This is the fixed part of a survey drone's right tail panel, which together with its hinged rear surface must give about 0.065 m² within 400 mm of length. From the leading edge at the root, where the section is 226 mm long and 22 mm thick, a moulded root rib takes up the inner 16 mm, narrowing to 6 mm at the nose, and its cap reaches 23 mm in between 67 and 93 mm aft; carbon spars of 5 mm lie 46 and 139 mm aft and end 130 and 300 mm out. The rear surface hinges on tape on the upper face, along a line from 169 mm aft at the root to 199 mm aft at 328 mm out. At 20 m/s the panel lifts up to 16 N; low mass counts most, so far behind the balance point, and 2,000 are made a year.

Every gram here has to be balanced in the nose, so the panel is a hollow shell of steam-moulded bead foam around its two spars.

The foam ends 365 mm out. Chord and thickness shrink outward, to 166 and 16 mm at 285 mm, before the tip rounds off. One slide forms the cell from the root, so the cell narrows all the way out to 304 mm and has no undercut. Its skins are 5 mm, the least that I trust the beads to fill, except over the front spar's outer end, where they thin to under 4 mm.

At the rear spar the cell pinches to 3.6 mm. Both skins then touch the 5 mm tube and are glued to it, so the spar works as the panel's web. Spar seats are 5.1 mm and run 3 mm past the spars' ends.

The root is cut back for the rib and its cap. The rear is cut 0.5 mm ahead of the hinge line, and beyond the moving surface the tip keeps its full chord.

The model, in CadQuery:

```python
"""Right tail."""

import math
import cadquery as cq

EDGE = 3  # moulded trailing edges
TAIL = [(0, 0, 226, 21), (150, 37, 231, 18), (285, 70, 236, 15), (320, 82, 237, 14), (342, 103, 238, 11), (356, 138, 238, 8), (363, 185, 238, 5), (365, 215, 236, 3)]
SKIN = 5
END_PLAY = 3  # each spar's seat runs on this far beyond the spar's outer end
SLOT = 1.6
HINGE_GAP = 1
TAIL_RIB_X = 16
CAP_X = 23
CAP_HALF = 13
TAIL_RIB_PLAN = [(-5, -10), (6, -10), (6, 0), (TAIL_RIB_X, 20), (TAIL_RIB_X, 260), (-5, 260)]  # it narrows to the leading edge
TAIL_SPARS, TAIL_SPAR_D = [(46, -32, 130), (139, -24, 300)], 5  # y, inner end, outer end
LEVER_Y = 80
TAIL_CELL = [(10, (46, 75, 105, 129, 139, 147, 162)), (134, (46, 75, 105, 129, 139, 147, 161)), (304, (102, 111, 121, 131, 139, 147, 158))]  # x, and y along its section
TAIL_WAIST = 3.6  # the cell's height where both skins are glued to the rear spar
RUDDER = ((0, 169), (328, 199))  # ends of the hinge line


def faired(rows, count, sizes):
    """Rows along monotone cubic curves through the given ones, closer together at both ends; the first `sizes` columns are lengths."""
    steps = [math.hypot(b[0] - a[0], max(abs(v - u) for u, v in zip(a[1:sizes], b[1:sizes]))) for a, b in zip(rows, rows[1:])]
    rates = [[(v - u) / h for u, v in zip(a, b)] for a, b, h in zip(rows, rows[1:], steps)]
    slopes = [rates[0], *([3 * (g + h) / ((2 * h + g) / p + (h + 2 * g) / q) if p * q > 0 else 0 for p, q in zip(a, b)]
                          for a, b, g, h in zip(rates, rates[1:], steps, steps[1:])), rates[-1]]
    run, out = [sum(steps[:i]) for i in range(len(steps) + 1)], []
    for i in range(count):
        u = i / (count - 1)
        s = run[-1] * (u - 0.6 * math.sin(2 * math.pi * u) / (2 * math.pi))  # closer together at both ends
        k = max(j for j in range(len(steps)) if j == 0 or run[j] <= s)
        t, h = (s - run[k]) / steps[k], steps[k]
        out.append(tuple((1 + 2 * t) * (1 - t) ** 2 * a + t * (1 - t) ** 2 * h * p + t * t * (3 - 2 * t) * b + t * t * (t - 1) * h * q
                         for a, b, p, q in zip(rows[k], rows[k + 1], slopes[k], slopes[k + 1])))
    return out


def profile(u, thick):
    """Half thickness of a symmetrical four-digit aerofoil, at the share u of its chord."""
    u = min(u, 1)
    return 5 * thick * (0.2969 * u ** 0.5 - 0.126 * u - 0.3516 * u ** 2 + 0.2843 * u ** 3 - 0.1036 * u ** 4) + u * EDGE / 2


def aerofoil(x, nose_y, tail_y, thick):
    """A section across x."""
    points = []
    for k in range(-10, 11):
        u = (k / 10) ** 2
        points.append(cq.Vector(x, nose_y + u * (tail_y - nose_y), math.copysign(1, k) * profile(u, thick)))
    return cq.Wire.assembleEdges([cq.Edge.makeSpline(points, parameters=list(range(21))), cq.Edge.makeLine(points[-1], points[0])])


def row_at(rows, place):
    k = max(min(sum(r[0] <= place for r in rows), len(rows) - 1), 1)
    t = (place - rows[k - 1][0]) / (rows[k][0] - rows[k - 1][0])
    return tuple(a + t * (b - a) for a, b in zip(rows[k - 1], rows[k]))


TAIL_ROWS = faired(TAIL, 20, 3)


def skin_z(x, y):
    """Height of the tail's upper face."""
    _, nose_y, tail_y, thick = row_at(TAIL_ROWS, x)
    return profile((y - nose_y) / (tail_y - nose_y), thick)


def section(x, points):
    """A polygon of (y, z) across x."""
    return cq.Wire.makePolygon([cq.Vector(x, y, z) for y, z in points], close=True)


def rudder_cut():
    """All that lies behind the hinge line."""
    (x0, y0), (x1, y1) = RUDDER
    ends = [(x0 + (x1 - x0) * t, y0 + (y1 - y0) * t) for t in (0.15, 0.8)]
    hinge = [(x, y, skin_z(x, y)) for x, y in ends]
    sections = []
    for x in (0, x1 + SLOT / 2):
        _, y, z = row_at(hinge, x)
        y, z = y - HINGE_GAP / 2, z - 1
        sections.append(section(x, [(y, z + 30), (y, z), (y + 0.01, z - 30), (y + 120, z - 30), (y + 120, z + 30)]))
    return cq.Workplane(obj=cq.Solid.makeLoft(sections))


def tail_blank():
    rib = cq.Workplane("XY", origin=(0, 0, -20)).polyline(TAIL_RIB_PLAN).close().extrude(40)
    cap = cq.Workplane("XY", origin=(0, LEVER_Y, 0)).box(CAP_X, 2 * (CAP_HALF + 0.1), 40, centered=(False, True, True))
    skin = cq.Workplane(obj=cq.Solid.makeLoft([aerofoil(*r) for r in TAIL_ROWS]))
    return skin.cut(rib).cut(cap).cut(rudder_cut())


def tail_cell():
    """It narrows toward the tip, and has a seat for each spar; a slide forms it from the root"""
    sections = []
    for x, ys in TAIL_CELL:
        upper = [(y, TAIL_WAIST / 2 if y == TAIL_SPARS[1][0] else skin_z(x, y) - SKIN) for y in ys]
        sections.append(section(x, [*((y, -z) for y, z in upper), *upper[::-1]]))
    cell = cq.Workplane(obj=cq.Solid.makeLoft(sections, True))
    root = TAIL_CELL[0][0]
    for y, _, end in TAIL_SPARS:
        seat = cq.Workplane("YZ", origin=(root, y, 0)).circle((TAIL_SPAR_D + 0.1) / 2).extrude(end + END_PLAY - root)
        cell = cell.union(seat)
    return cell


def make_left_tail():
    return tail_blank().cut(tail_cell())


result = make_left_tail().mirror("YZ")
```
